Flow on a portable fogger is set by turning a valve stem by hand. This part is the handle on that stem.

Datum: the face of a marked ring round the stem; plus is up. Heights are for the shut valve.
- Stem: 6 mm steel, ending at +21, with a flat 1.5 mm from the axis from +14.5 up.
- A nut, 17 mm across flats, surrounds the stem up to +14 and doesn't turn.
- The ring's marks begin 13.9 mm from the axis and must stay visible.
- The stem rises 1 mm in 288° as it opens.
- Room above: to +35.

Needs:
- Show the setting; the stem's flat faces away from the shut mark.
- Take 0.3 N·m from wet fingers and stay on without a screw.
- Cover the nut.
- Resist disinfectant splashes at 5 to 40 °C.
- Volume: 10,000 a year.

The knob is a cup over the nut, moulded in unfilled PBT by a straight pull and parted at its rim. Its outside is 27.2 mm across the grip ribs, which leaves the marks in view. The inside clears the nut's corners by about 1 mm, and the wall is about 2 mm thick.

A hub inside the roof takes the last 6 mm of the stem. Its bore is 5.94 mm, 0.06 mm tight, so the knob is pressed on and needs no screw. The flat carries the torque: 0.3 N·m gives about 22 MPa at its edge, which PBT stands. The hub ends 1 mm above the nut when the valve is shut, and opening only widens that gap.

ABS would miss the need to resist disinfectant. The tight bore keeps the hub stretched by about 1% (0.06 / 5.94), and ABS so strained can crack where disinfectant wets it. Unfilled PBT resists such cracking, so the knob is made of that; the mould is cut for PBT's greater shrinkage.

The rim stands 1.5 mm above the ring, so it never rubs. The whole knob is 22 mm high, enough for finger and thumb. A smooth side would miss the need for wet fingers: 0.3 N·m would take 11.5 N of friction at each of the two, so a pinch of nearly 60 N at a wet friction of 0.2. So the side has 24 upright ribs, 0.5 mm high and 1.2 mm wide at the rim, which end 1 mm below the top. Skin pressed between them pushes on their flanks. At the ribs' radius each finger must give 11 N: with a pinch of 25 N, friction gives 5 N and leaves 6 N to the flanks. Finger and thumb each cover at least three ribs for some 15 mm, or 22 mm² of flank, so the skin bears about 0.3 MPa, under the 0.5 MPa or so at which fingers begin to hurt. The ribs narrow upward to follow the pull, and at 27.2 mm across they still leave the marks in view. A groove 1 mm wide in the top, opposite the flat, is the pointer. The model below has the knob's finished sizes, without the mould's allowance for shrinkage.

The part in FreeCAD (millimetres):

```python
"""Knob, placed as on the shut valve. Z points up from 14.5 mm below the marked ring's face; the stem's flat faces -X."""

import math

import FreeCAD as App
import Part
from FreeCAD import Vector

KNOB_R = 13
KNOB_Z = 16
KNOB_H = 22
STEM_R, STEM_FLAT, HUB_H, STEM_TOP = 3, 1.5, 6, 35.5

top, hub = KNOB_Z + KNOB_H, STEM_TOP - HUB_H

profile = [
    (0, top), (0, hub), (5, hub), (5.1, STEM_TOP), (KNOB_R - 2.2, STEM_TOP), (KNOB_R - 1.9, KNOB_Z), (KNOB_R + 0.1, KNOB_Z),
    (KNOB_R - 0.2, top - 0.5), (KNOB_R - 0.7, top), (0, top),
]
knob = Part.Face(Part.makePolygon([Vector(x, 0, z) for x, z in profile]))
knob = knob.revolve(Vector(0, 0, 0), Vector(0, 0, 1), 360)
knob = knob.makeFillet(0.8, [
    e for e in knob.Edges
    if e.BoundBox.ZMin > STEM_TOP - 0.1 and e.BoundBox.ZMax < STEM_TOP + 0.1
])

# a tight bore for the 6 mm stem with its flat; it keeps the hub stretched, so the plastic is PBT
bore_r = STEM_R - 0.03
flat_y = (bore_r**2 - STEM_FLAT**2) ** 0.5
start, end = Vector(-STEM_FLAT, -flat_y, hub), Vector(-STEM_FLAT, flat_y, hub)
bore = Part.Face(Part.Wire([
    Part.Arc(start, Vector(bore_r, 0, hub), end).toShape(),
    Part.makeLine(end, start),
])).extrude(Vector(0, 0, HUB_H))

pointer = Part.makeBox(5, 1, 0.8, Vector(KNOB_R - 4 - 5 / 2, -1 / 2, top - 0.8 / 2))

# grip ribs, rooted in the wall and 0.5 proud of it; they taper with the side, for the pull
rib_h = KNOB_H - 1
inset = rib_h * math.tan(math.radians(0.8))
x1, x2 = KNOB_R - 0.2 - 1.6 / 2, KNOB_R - 0.2 + 1.6 / 2
y = 1.2 / 2
# a wedge narrows along Y, so it is made lying down and then stood up
rib = Part.makeWedge(
    x1, KNOB_Z, -y, -y + inset, x1 + inset,
    x2, KNOB_Z + rib_h, y, y - inset, x2 - inset,
).rotated(Vector(0, 0, 0), Vector(1, 0, 0), 90)
ribs = [rib.rotated(Vector(0, 0, 0), Vector(0, 0, 1), i * 360 / 24) for i in range(24)]

result = knob.fuse(ribs).cut([bore, pointer]).removeSplitter()
Part.show(result)
```
